We need the upper half of a toy quadcopter's hub. Origin amid the rotors, floor z = 0, x forward; mm.

- Below: a lower half, face at z = 21.05, with 1.4 dowels, 2 tall, at (19.7, ±15.1) and eight 1.1 pilots, 21.2 out along the diagonals and 3.3 to each side.
- Between: four 2.5 square tubes on the diagonals at z = 21.25, inner ends at radius 17.8. Their leads rise inside to the board.
- Above: a 0.8 thick circuit board, underside z = 28.5, holes 1.6 at (0, ±14.4) and 1.3 at (14.4, 0), bare at (-14.4, 0). Two 1.6 power leads drop from it at (-16.9, ±1.3) and run aft; they get pulled.
- Guard canopy: rim at z = 23.5, 2.8 bosses with 1.1 pilots at (11, ±22) and (-8, ±22).
- A battery slides underneath, top at z = 19.

Hard landings lift each foot by 3.75 N at radius 69.7. Yearly need: 60,000.

Four tubes try to twist this part at every landing, so its core is an unbroken square frame of even section, 1.6 mm thick and 4.75 mm tall. It can flex all round instead of at one notch. Where a tube passes under a corner, about 3.5 mm of height remains, backed by a short fin. PA6 is tough enough for that spring.

The jaws hold half of each tube in 2.44 mm grooves. Ears beside them carry the canopy: 1 mm cups centre its bosses, and pockets below take the screw heads.

The board stands on two screw posts and two rests, the front one with a 1.1 mm pin. Behind the frame a comb with 1.5 mm gaps keeps the 1.6 mm power leads in place, but alone it wouldn't save the solder from a pull: it squeezes their soft silicone by only 0.1 mm over a length of 2 mm, which holds about 1 N a lead, and a hand easily pulls 10 N. So a 2.5 mm wide cable tie goes round the comb's bracket and both leads just forward of the teeth, and bears on them. Drawn up with 20 N, it presses each lead down with about 14 N; with a friction of about 0.5 above and below, that holds 2 x 0.5 x 14 = 14 N a lead. The strap, about 1 mm thick, fits in the 2.25 mm between bracket and battery; its head stays beside the leads, out of the battery's way. It is one more part, put on by hand before the canopy. Two rounded runners, 0.8 mm above the battery, guide it in.

It is injection moulded in two halves that part at the jaws' faces; everything opens up or down, so there are no slides.

The model, in build123d:

```python
"""Hub top. A square frame of even section with the four upper jaws. It carries the board on posts, and the canopy on an ear at each jaw."""

import math
from build123d import *

ROTOR_R = 61  # from the middle to each motor
ARM_ANGLES = (45, -45, -135, 135)  # front left, front right, rear right, rear left
RIM_Z = 23.5  # the canopy's lower edge, and the top of the jaws
CANOPY_BOSS_XS, CANOPY_BOSS_Y = (11, -8), 22  # beside each arm; unlike fore and aft, so the canopy seats one way only
CANOPY_BOSS_D = 2.8
SHORT_SCREW_L = 4
PILOT_D = 1.1
CLEAR_D = 1.6
HEAD_ROOM_D = 3.2
CELL_T = 7.5
ARM_W = 2.5
ARM_L = 37
HUB_WALL = 1
ARM_Z = RIM_Z - HUB_WALL - ARM_W / 2
ARM_SEAT = 6.2  # from the motor's axis to the arm's outer end
ARM_ROOT = ROTOR_R - ARM_SEAT - ARM_L
DRAFT, LEAD_IN, GRIP, PLAY = 1, 0.3, 0.03, 0.15  # GRIP: how much a tight fit overlaps on each side
JAW_REACH, CLAMP_W, JAW_H = (27.3, 27.3, 26, 26), 10.4, ARM_W / 2 + HUB_WALL  # the canopy's rim rests on all four jaws
CLAMP_IN = ARM_ROOT - HUB_WALL
CLAMP_SCREW_R = 21.2
CLAMP_SCREW_Y = 3.3
BOSS_D = 2.8
DOWEL_R = 24.6
DOWEL_D = 1.4
DOWEL_PLAY = 0.1
FRAME_HALF, FRAME_T, FRAME_TOP, FRAME_CORNER, PROW_R = 14.4, 1.6, 26, 3, 23.1  # the frame is the spring that takes a fall
EAR_D, CUP_H, RIB_T = 5, 1, 1
RUNNER_Y, RUNNER_H, RUNNER_RAMP = 5, 2.2, 3
COMB_X, COMB_L, COMB_TOP = -23.5, 2, 25  # grips the power leads
BAY_FLOOR = 11.5
SWELL = 0.8  # free above the cell all along its way in
ROOF_Z = BAY_FLOOR + CELL_T + SWELL
BOARD_T = 0.8
BOARD_Z = 28.5
REST_D = 2.2
PIN_D = 1.1
PIGTAIL_PITCH = 2.6
BASE = (Align.CENTER, Align.CENTER, Align.MIN)
TOP = (Align.CENTER, Align.CENTER, Align.MAX)
UPWARD = Rot(180, 0, 0)


def lean(height, degrees=DRAFT):
    return height * math.tan(math.radians(degrees))


def turned(x, y, degrees):
    return tuple(Vector(x, y).rotate(Axis.Z, degrees))[:2]


BOARD_SCREWS = [(0, FRAME_HALF), (0, -FRAME_HALF)]
BOARD_RESTS = [(FRAME_HALF, 0), (-FRAME_HALF, 0)]  # the front one has a pin
CLAMP_SCREWS = [turned(CLAMP_SCREW_R, s * CLAMP_SCREW_Y, a) for a in ARM_ANGLES for s in (1, -1)]
DOWELS = [turned(DOWEL_R, math.copysign(CLAMP_SCREW_Y, -a), a) for a in ARM_ANGLES[:2]]
CANOPY_SCREWS = [(x, s * CANOPY_BOSS_Y) for x in CANOPY_BOSS_XS for s in (1, -1)]


def pilot(length):
    """A cored hole for a thread-forming screw, along +z from its mouth, with a lead-in."""
    r, taper = PILOT_D / 2, lean(length, 0.6) / 2
    with BuildPart() as hole:
        with BuildSketch(Plane.XZ):
            Polygon((0, 0), (r + LEAD_IN / 2, 0), (r + taper, LEAD_IN), (r - taper, length), (0, length), align=None)
        revolve(axis=Axis.Z)
    return hole.part


def jaw_outlines():
    with BuildSketch() as jaws:
        for angle, reach in zip(ARM_ANGLES, JAW_REACH):
            with PolarLocations((CLAMP_IN + reach) / 2, 1, angle):
                RectangleRounded(reach - CLAMP_IN, CLAMP_W, 0.5)
    return jaws.sketch


def grooves(way, face, start):
    """Half of each arm's seat, up (1) or down (-1) from a jaw's face. It is tight on the 2.5 mm tube, so an arm stays where it is pressed in."""
    half = ARM_W / 2 - GRIP
    with BuildPart() as groove:
        with BuildSketch(Plane.YZ.offset(start)):
            Polygon(*[(0, face), (half + LEAD_IN, face), (half, face + way * LEAD_IN), (half, ARM_Z + way * half), (0, ARM_Z + way * half)][::way], align=None)
            mirror(about=Plane.YZ)
        extrude(amount=max(JAW_REACH) + 1 - start, dir=(1, 0, 0))
    with BuildPart() as seats:
        with PolarLocations(0, 4, 45):
            add(groove.part)
    return seats.part


def frame_wall(side):
    """What lies within the frame's outer (1) or inner (-1) face."""
    with BuildPart() as block:
        for z in (ARM_Z, FRAME_TOP):
            width = 2 * FRAME_HALF + side * (FRAME_T + 2 * lean(FRAME_TOP - z))
            with BuildSketch(Plane.XY.offset(z)):
                RectangleRounded(width, width, FRAME_CORNER if side < 0 else 0.5)
        loft()
    return block.part


def ear_pockets():
    """Room for the canopy screws' heads, under the ears."""
    return [Pos(x, y, ARM_Z) * Cylinder(HEAD_ROOM_D / 2, JAW_H - HUB_WALL, align=BASE, mode=Mode.PRIVATE) for x, y in CANOPY_SCREWS]


def runner():
    """A rail over the cell from beam to beam, round below and ramped at both ends."""
    end, top = FRAME_HALF + FRAME_T / 2, ROOF_Z + RUNNER_H
    with BuildPart() as rail:
        with BuildSketch(Plane.XZ):
            Polygon((0, ROOF_Z), (end - RUNNER_RAMP, ROOF_Z), (end, ARM_Z), (end, top), (0, top), align=None)
            mirror(about=Plane.YZ)
        extrude(amount=RIB_T / 2, both=True)
        fillet(rail.edges().filter_by(Plane.XZ).filter_by(lambda e: e.center().Z < ARM_Z - 0.1), 0.35)
    return rail.part


with BuildPart() as prow:
    with BuildSketch(Plane.XZ):
        Polygon((CLAMP_IN, RIM_Z), (PROW_R, RIM_Z), (PROW_R, RIM_Z + 0.8), (CLAMP_SCREW_R, FRAME_TOP), (CLAMP_IN, FRAME_TOP), align=None)
    extrude(amount=FRAME_T / 2, both=True)
with BuildPart() as hub:
    with BuildSketch(Plane.XY.offset(ARM_Z)):
        add(jaw_outlines())
        for ear in CANOPY_SCREWS:
            SlotArc(Edge.make_line(ear, min(CLAMP_SCREWS, key=lambda spot: math.dist(spot, ear))), EAR_D)
    extrude(amount=JAW_H)
    add(frame_wall(1))
    with PolarLocations(0, 4, 45):
        add(prow.part)
    add([frame_wall(-1), grooves(1, ARM_Z, CLAMP_IN - 2)], mode=Mode.SUBTRACT)
    with GridLocations(0, 2 * RUNNER_Y, 1, 2):
        add(runner())
    with Locations((COMB_X - COMB_L / 2, 0, ARM_Z)):  # a comb on a bracket; a cable tie round bracket and leads, just forward of the teeth, takes the pull on the power leads
        Box(COMB_L / 2 - COMB_X - FRAME_HALF, 2 * PIGTAIL_PITCH + RIB_T + 0.1, HUB_WALL, align=(Align.MIN, Align.CENTER, Align.MIN))
    with Locations((COMB_X, 0, ARM_Z)), GridLocations(0, PIGTAIL_PITCH, 1, 3):
        Box(COMB_L, RIB_T + 0.1, COMB_TOP - ARM_Z, align=BASE)
    with Locations(Plane.XY.offset(ARM_Z)):
        for spots, d in ((BOARD_SCREWS, BOSS_D), (BOARD_RESTS, REST_D)):
            with Locations(*spots):
                Cone(d / 2 + lean(BOARD_Z - ARM_Z), d / 2, BOARD_Z - ARM_Z, align=BASE)
    with Locations((*BOARD_RESTS[0], BOARD_Z)):
        Cone(PIN_D / 2, PIN_D / 2 - 0.1, BOARD_T + 0.4, align=BASE)
    with Locations(*[Pos(x, y, BOARD_Z) * UPWARD for x, y in BOARD_SCREWS]):
        add(pilot(SHORT_SCREW_L), mode=Mode.SUBTRACT)
    with Locations(Plane.XY.offset(RIM_Z)):
        with Locations(*CANOPY_SCREWS):  # cups that take the canopy's bosses
            Cylinder(EAR_D / 2, CUP_H, align=BASE)
            Cone(CANOPY_BOSS_D / 2 + PLAY, CANOPY_BOSS_D / 2 + LEAD_IN, CUP_H, align=BASE, mode=Mode.SUBTRACT)
        with Locations(*CANOPY_SCREWS, *CLAMP_SCREWS):
            Cylinder(CLEAR_D / 2, JAW_H, align=TOP, mode=Mode.SUBTRACT)
        with Locations(*DOWELS):
            Cylinder((DOWEL_D + DOWEL_PLAY) / 2, JAW_H, align=TOP, mode=Mode.SUBTRACT)
    add(ear_pockets(), mode=Mode.SUBTRACT)

result = hub.part
```
